- Closes the rear of a small DC motor and carries the rotor's rear bearing and the brush holder.
- Datum: its inner face, on the motor's axis, with x through the terminals. It rests on a step in the can, in a seat 23.2 mm across. Lugs from the can's rim are folded over its edge.
- The bearing is 5.52 mm across and 2.5 mm long behind its flange, and carries up to 4.4 N sideways.
- The brush holder has two bosses, 3.8 × 1.8 mm, long side along y, at x = ±9.05 mm. It also has two 2 mm studs at y = ±7 mm.
- An assembly fork needs two 2.5 mm openings, at (5, 3.4) and (-5, -3.4).
- A circuit board lies 2.5 mm behind the datum, with a 7 mm central hole. Its solder joints stand 0.8 mm toward this part.
- 200,000 a year.

The bearing wants 2.5 mm of length, but a plate that thick would touch the board's solder joints. So the plate is 1 mm steel, which leaves 0.7 mm to the joints, and a collar drawn out of it gives the rest. The collar is 6.4 mm across and 1.5 mm high, and ends level with the board.

A progressive die blanks, pierces and draws it at this volume, and only the bore is reamed, to 5.5 mm. Zinc plating then closes it slightly, so the bearing has about 0.03 mm of press.

The outside is 23.1 mm, a loose 0.1 mm in the can's seat. The slots are 4 × 2 mm and the stud holes 2.2 mm, which gives the moulded holder 0.2 mm of play. The two fork openings are plain 2.5 mm holes. Steel also stands the folding of the can's lugs against it.

The part in FreeCAD (millimetres):

```python
"""End plate. z = 0 is its inner face; the drawn collar holds the rear bushing."""

import FreeCAD as App
import Part
from FreeCAD import Vector

MOULD_PLAY = 0.2  # clearance round a moulding, on the diameter
REAR_BEARING_D = 5.5
END_PLATE_D, END_PLATE_T, BOSS_D, BOSS_H = 23.1, 1, 6.4, 1.5
TERMINAL_SPACING = 18.1
GROMMET_L, GROMMET_W = 4, 2  # slots of the end plate, for the holder's bosses that lead the terminals through
STUD_D = 2
STUD_SPACING = 14
SPREADER_D, SPREADER_AT = 2.5, (5, 3.4)  # a fork comes through two holes and holds the leaves apart while the motor is closed
TERMINALS = [(TERMINAL_SPACING / 2, 0), (-TERMINAL_SPACING / 2, 0)]
STUDS = [(0, STUD_SPACING / 2), (0, -STUD_SPACING / 2)]
SPREADERS = [SPREADER_AT, (-SPREADER_AT[0], -SPREADER_AT[1])]
DOWN = Vector(0, 0, -1)


def slot(x, y):
    r = GROMMET_W / 2
    s = GROMMET_L / 2 - r
    a, b = Vector(x + r, y - s, 0), Vector(x + r, y + s, 0)
    c, d = Vector(x - r, y + s, 0), Vector(x - r, y - s, 0)
    wire = Part.Wire([
        Part.LineSegment(a, b).toShape(),
        Part.Arc(b, Vector(x, y + s + r, 0), c).toShape(),
        Part.LineSegment(c, d).toShape(),
        Part.Arc(d, Vector(x, y - s - r, 0), a).toShape(),
    ])
    return Part.Face(wire).extrude(DOWN * END_PLATE_T)


plate = Part.makeCylinder(END_PLATE_D / 2, END_PLATE_T, Vector(0, 0, 0), DOWN)
boss = Part.makeCylinder(BOSS_D / 2, END_PLATE_T + BOSS_H, Vector(0, 0, 0), DOWN)
plate = plate.fuse(boss).removeSplitter()

holes = [slot(x, y) for x, y in TERMINALS]
holes += [Part.makeCylinder((STUD_D + MOULD_PLAY) / 2, END_PLATE_T, Vector(x, y, 0), DOWN) for x, y in STUDS]
holes += [Part.makeCylinder(SPREADER_D / 2, END_PLATE_T, Vector(x, y, 0), DOWN) for x, y in SPREADERS]
holes.append(Part.makeCylinder(REAR_BEARING_D / 2, END_PLATE_T + BOSS_H, Vector(0, 0, 0), DOWN))

result = plate.cut(holes).removeSplitter()
Part.show(result)
```
